A dough-scoring robot of 925 kg stands on this plate, which forms the deck of its stand. Take the middle of the robot's mounting face as datum, X to the front, Z up.

The robot has four soles, each within a 172 mm circle at (±282, ±287). M20 × 90 bolts reach down to Z −35 at (±318, ±252) and (±247, ±322). Round the bolts at (318, 252) and (−318, −252) sit locating sleeves, 30 mm across, that reach 12 mm down.

The plate is welded between two box girders whose inner sides stand at Y ±390 and whose front ends are at X 385. A support wall meets it from below at X −190, Z −38. In an emergency stop one foot can push or pull with about 20 kN, plus its share of the weight. The robot's base is open below, and wash water falls through it within 300 mm of the middle. We build 500 a year.

The seats must be flat after welding, so I weld first and machine afterwards. The blank is 304 stainless for the daily washing, plasma-cut to 780 × 780 mm from 40 mm plate. It fills the gap between the girders and ends flush with their fronts.

Its top stands 2 mm above the datum. Only four 172 mm seats are milled down to Z 0, in one set-up with the two 30 mm sleeve bores.

The bolts screw into the plate itself, so nobody has to hold nuts underneath. Thread engagement is 35 mm, and 23 mm below the sleeves.

A foot pushes with 20 + 2.5 = 22.5 kN, 103 mm from the girder. If 250 mm of plate shares that, the stress is 22,500 × 103 / (250 × 38² / 6) = 39 MPa.

Six 8 mm holes on a 400 mm circle drain the water under the base. They don't drain the seats: these lie 2 mm below the plate round them, and without an outlet wash water would stand there round the soles. So each seat has an 8 mm hole right through it, at (±240, ±245). That is 59 mm from the seat's middle, clear of the sole, which is 75 mm wide and lies along the line of its two bolts. Water on the sole's far side reaches the hole round the sole's ends, where the seat leaves 5 mm free.

The model, in OpenSCAD:

```openscad
// Top plate.

$fn = 96;

eps = 0.5;
SPOT = 2;
LEAD = 1;
SIDES = [1, -1];  // left, right
FOOT_BOLTS = [for (sx = SIDES, sy = SIDES, p = [[318, 252], [247, 322]]) [sx * p.x, sy * p.y]];
FOOT_BOLT_D = 20;
SOLES = [for (sx = SIDES, sy = SIDES) [sx * 282, sy * 287]];
SOLE_D = 172;
SLEEVES = [FOOT_BOLTS[0], FOOT_BOLTS[6]];  // guide sleeves round two opposite bolts
SLEEVE_D = 30;
SLEEVE_DEEP = 12;

STAND_FRONT = 385;
PLATE_HALF = 390;
PLATE_THICK = 40;
PLATE_CORNER = 5;
PLATE_UNDER = SPOT - PLATE_THICK;  // the seats for the robot's feet are milled into the plate
DRAIN_D = 8;
PLATE_DRAINS = [for (a = [0:60:300]) [STAND_FRONT - PLATE_HALF + 200 * cos(a), 200 * sin(a)]];  // under the base
SEAT_DRAINS = [for (sx = SIDES, sy = SIDES) [sx * 240, sy * 245]];  // beside the soles

module top_plate_blank() {
    translate([STAND_FRONT - PLATE_HALF, 0, PLATE_UNDER])
        linear_extrude(PLATE_THICK)
            offset(r = PLATE_CORNER)
                square(2 * (PLATE_HALF - PLATE_CORNER), center = true);
}

module through_holes(spots, d) {
    for (spot = spots)
        translate([spot.x, spot.y, PLATE_UNDER - eps])
            cylinder(d = d, h = PLATE_THICK + 2 * eps);
}

// A bore down from z = 0, with a chamfered mouth.
module bore(d, deep) {
    r = d / 2;
    rotate_extrude()
        polygon([[0, -deep], [r, -deep], [r, -LEAD], [r + LEAD + eps, eps], [0, eps]]);
}

difference() {
    top_plate_blank();

    // foot seats
    for (spot = SOLES)
        translate(spot)
            cylinder(d = SOLE_D, h = SPOT + eps, $fn = 192);

    // guide sleeves
    for (spot = SLEEVES)
        translate(spot)
            bore(SLEEVE_D, SLEEVE_DEEP);

    through_holes(PLATE_DRAINS, DRAIN_D);
    through_holes(SEAT_DRAINS, DRAIN_D);
    through_holes(FOOT_BOLTS, FOOT_BOLT_D);
}
```
